A 24 mm cable harness runs along a swinging rod of a palletizing robot, its centre 15 mm above the rod's flat face, and needs a guard over the middle stretch where people can reach it. The rod is 66 mm wide, of which 59 mm is flat between rounded edges; other covers leave 440 mm free between them, and the guard must come off with hand tools for cable work. It carries no load beyond knocks and the harness's own movement, in a dusty hall; make it for 1,000 robots a year, one on each.

A hat section in 1.5 mm sheet steel, laser-cut and bent four times, is stiff along its length and needs no welding. It is 438 mm long, which leaves 1 mm to the cover at each end.

Inside it is 30 mm wide and 29.5 mm high. The harness has 3 mm at each side and 2.5 mm above, so it can shift but not flap.

The brims are 15 mm wide, and the whole cover is 63 mm across, just inside the rod's sides. The brims reach 2 mm out over the rounded edges, and bear on the flat under the screws. Four M5 button-head screws, near the ends of the brims, hold it from outside.

The brims' long outer edges are the ones a hand meets while the cover is on, so they are chamfered 0.5 mm. The piece is too long for our tumbling drum, which would otherwise break them. The harness shifts against the two ends, and a hand meets them when the cover is off. Left sharp, they would chafe the one and cut the other, so all their edges, inside and out, are broken 0.5 mm too, by hand before coating. Powder coating protects the steel.

The model, in CadQuery:

```python
"""Rod cable cover."""

import cadquery as cq

CLEARANCE = {3: 3.4, 4: 4.5, 5: 5.5, 6: 6.6, 8: 9, 10: 11, 12: 13.5, 16: 17.5, 20: 22}  # ISO 273 medium
EDGE_BREAK = 0.5
ARM_L = 1220

COVER_T, COVER_BRIM = 1.5, 15
LOOP_COVER_L = 90
LOOP_GRIP = 300

length = ARM_L - 2 * (LOOP_GRIP + LOOP_COVER_L + 1)
width, height = 33, 31
station = 195

brim = width / 2 + COVER_BRIM
wall = width / 2
r_in, r_out = COVER_T, 2 * COVER_T  # bent at an inside radius of one thickness

# Half of the hat section, extruded along X and mirrored
cover = (
    cq.Workplane("YZ")
    .workplane(offset=-length / 2)
    .moveTo(brim, 0)
    .lineTo(wall - COVER_T + r_out, 0)
    .tangentArcPoint((-r_out, r_out))
    .lineTo(wall - COVER_T, height - COVER_T - r_in)
    .tangentArcPoint((-r_in, r_in))
    .lineTo(0, height - COVER_T)
    .lineTo(0, height)
    .lineTo(wall - r_out, height)
    .tangentArcPoint((r_out, -r_out))
    .lineTo(wall, COVER_T + r_in)
    .tangentArcPoint((r_in, -r_in))
    .lineTo(brim, COVER_T)
    .close()
    .extrude(length)
    .mirror("XZ", union=True)
)

# Clearance holes for the M5 screws
cover = (
    cover.copyWorkplane(cq.Workplane("XY"))
    .rarray(2 * station, 2 * (brim - 6), 2, 2)
    .circle(CLEARANCE[5] / 2)
    .cutThruAll()
)

# The brims' long edges and both ends; the harness shifts against these
result = cover.edges("<X or >X or <Y or >Y").chamfer(EDGE_BREAK)
```
